Two parallel 10 mm shafts, 18 mm apart, turn the two door leaves of a delivery robot, and each needs a pinion at its foot and its head that drives a steel sector of 288 teeth, module 1, 20 degrees and 4 mm thick, at 153 mm centres. One pinion should serve all four places: measured from its toothed end, its sector lies somewhere between 2 and 13 mm, the lower two pinions must also mesh with each other while offset by 10 mm along their shafts, and in some places the other leaf's sector passes between 19 and 25 mm, its tooth tips 8 mm from the shaft's axis. The two pinions on a shaft stand with their toothed ends outward, and their teeth must line up. The drive is limited to 1 N m, runs indoors without upkeep, and takes 8,000 pinions a year.

At 153 mm centres with 288 teeth, module 1 leaves 18 teeth for the pinion, and two such pinions mesh at exactly the 18 mm between the shafts.

- The toothed face is 15 mm long, far more than a 4 mm sector needs. It covers every sector position, and two pinions offset by 10 mm still share 5 mm.
- Behind it stands a plain hub, 14 mm across and 9 mm long. The other sector's tips pass it with 1 mm to spare; full teeth would hit them.
- A 2.5 mm cross hole through the hub takes a spring pin, which carries the torque without weakening the teeth.
- At 1 N m the tooth force is 1,000 / 9 = 111 N. On a 4 mm sector that is 111 / (4 × 0.31) = 90 MPa at the root, which drawn brass bears.

Brass turns and hobs fast and runs well against steel with little grease. The lower two also run on each other, brass on brass, which wears faster, so their teeth are greased at assembly. The blank is turned, then hobbed and cross-drilled. The hole must be centred on a tooth, as drawn, so that the teeth at head and foot line up although one of the two pinions is turned over.

CAD program (CadQuery, mm):

```python
"""Door pinion."""

import math
import cadquery as cq

MODULE = 1
PINION_TEETH = 18
BACKLASH = 0.2
GEAR_FACE = 15
PINION_HUB = (14, 9)
SHAFT_D = 10
CROSS_PIN = 2.5
PINION_PIN_Z = GEAR_FACE + PINION_HUB[1] / 2


def polar(r, degrees):
    return r * math.cos(math.radians(degrees)), r * math.sin(math.radians(degrees))


def gear_teeth(teeth):
    """Involute teeth of 20 degrees, from root to root, anticlockwise."""
    pitch, press = MODULE * teeth / 2, math.radians(20)
    base, root, tip = pitch * math.cos(press), pitch - 1.25 * MODULE, pitch + MODULE

    def half(r):
        a = math.acos(min(base / r, 1))
        return math.degrees((math.pi * MODULE - BACKLASH) / 4 / pitch + math.tan(press) - press - math.tan(a) + a)

    mid = (base + tip) / 2
    outline = cq.Workplane("XY").moveTo(*polar(root, -half(base)))
    for k in range(teeth):
        at = 360 * k / teeth
        if k > 0:
            outline = outline.lineTo(*polar(root, at - half(base)))
        outline = (
            outline.lineTo(*polar(base, at - half(base)))
            .threePointArc(polar(mid, at - half(mid)), polar(tip, at - half(tip)))
            .lineTo(*polar(tip, at + half(tip)))
            .threePointArc(polar(mid, at + half(mid)), polar(base, at + half(base)))
            .lineTo(*polar(root, at + half(base)))
        )
    return outline.close()


cross_pin = cq.Workplane("YZ").center(0, PINION_PIN_Z).circle(CROSS_PIN / 2).extrude(PINION_HUB[0], both=True)

pinion = (
    gear_teeth(PINION_TEETH)
    .extrude(GEAR_FACE)
    .faces(">Z")
    .workplane()
    .circle(PINION_HUB[0] / 2)
    .extrude(PINION_HUB[1])
    .faces(">Z")
    .workplane()
    .hole(SHAFT_D)
    .cut(cross_pin)
)

result = pinion
```
